A spring unit helps to hold up the robot's arm. Inside its can, springs push a piston away from the front plate, and this rod links the piston to the arm.

Datum is the outer end of the bronze bush in the front plate, which is 94 mm long and has a bore of about 45.08 mm once pressed in, and a 45 mm wiper. With the arm upright, the piston's seat for the rod lies 435.5 mm inside and the face of the rod's eye 4.5 mm outside. Both then move 211 mm outward. The piston has a 45 mm socket, 10 deep, and an M20 screw that enters the rod by 30 mm. The eye has an M20 stud that does the same.

The pull goes from 11.5 to 24.3 kN at every swing of the arm, for 30,000 hours in a dusty welding shop. We build 1,000 units a year.

The rod is only ever pulled, so buckling does not arise and wear in the bush decides the material. Hardened and ground shaft steel is sold in 45 mm bar with the finish that a bush and wiper need. It is sawn to 440 mm and hard-chromed against rust and grit.

Each end has an M20 thread, 36 mm deep, for the 30 mm that the screw and the stud enter. The full diameter goes into the piston's socket, so no shoulder is turned. A sharp edge at the eye could cut the wiper's lip when the front plate goes on over it, so each end has a chamfer 3 mm long at 20 degrees, which brings its tip down to 42.8 mm. With the arm upright, the one at the eye stops 1.5 mm outside the bush, so the wiper always runs on the full diameter. In the piston's socket 7 of the 10 mm still guide the rod.

A smooth round bar gives no hold while the piston's screw is tightened. A 14 mm cross hole takes a tommy bar. It stands 70 mm from the piston's end and at full stroke is still 54 mm short of the bush, so it never cuts the wiper or drags grease out.

That hole is also the weakest section of the bar: 24.3 kN on about 970 mm² is 25 MPa.

The part in OpenSCAD (millimetres):

```openscad
// Balancer rod. The origin is the middle of its end in the piston, not the bush; z runs toward the eye.

$fn = 96;

PITCH = 2.5;
TAP_DRILL = 17.5;
DRILL_POINT = 118;

ROD_D = 45;
ROD_LENGTH = 440;
ROD_THREAD = 20;
THREAD_DEPTH = 36;
CHAMFER_LENGTH = 3;  // spares the wiper's lip at assembly; over 4.5 it would reach into the bush with the arm upright
CHAMFER_ANGLE = 20;
TOMMY_BAR_D = 14;
TOMMY_BAR_Z = 70;  // it never reaches the bush

eps = 1;


module chamfered_rod() {
    r = ROD_D / 2;
    drop = CHAMFER_LENGTH * tan(CHAMFER_ANGLE);
    rotate_extrude()
        polygon([
            [0, 0],
            [r - drop, 0],
            [r, CHAMFER_LENGTH],
            [r, ROD_LENGTH - CHAMFER_LENGTH],
            [r - drop, ROD_LENGTH],
            [0, ROD_LENGTH]
        ]);
}

// A tapped hole that goes up from the origin.
module tapped(thread, depth) {
    r = TAP_DRILL / 2;
    drill_depth = depth + 2 * PITCH;
    point = r / tan(DRILL_POINT / 2);
    rotate_extrude()
        polygon([
            [0, -eps],
            [thread / 2, -eps],
            [thread / 2, depth],
            [r, depth],
            [r, drill_depth],
            [0, drill_depth + point]
        ]);
}


difference() {
    chamfered_rod();

    // rod ends
    tapped(ROD_THREAD, THREAD_DEPTH);
    translate([0, 0, ROD_LENGTH])
        mirror([0, 0, 1])
            tapped(ROD_THREAD, THREAD_DEPTH);

    // tommy bar hole
    translate([0, 0, TOMMY_BAR_Z])
        rotate([0, 90, 0])
            cylinder(d = TOMMY_BAR_D, h = ROD_D + 2 * eps, center = true);
}
```
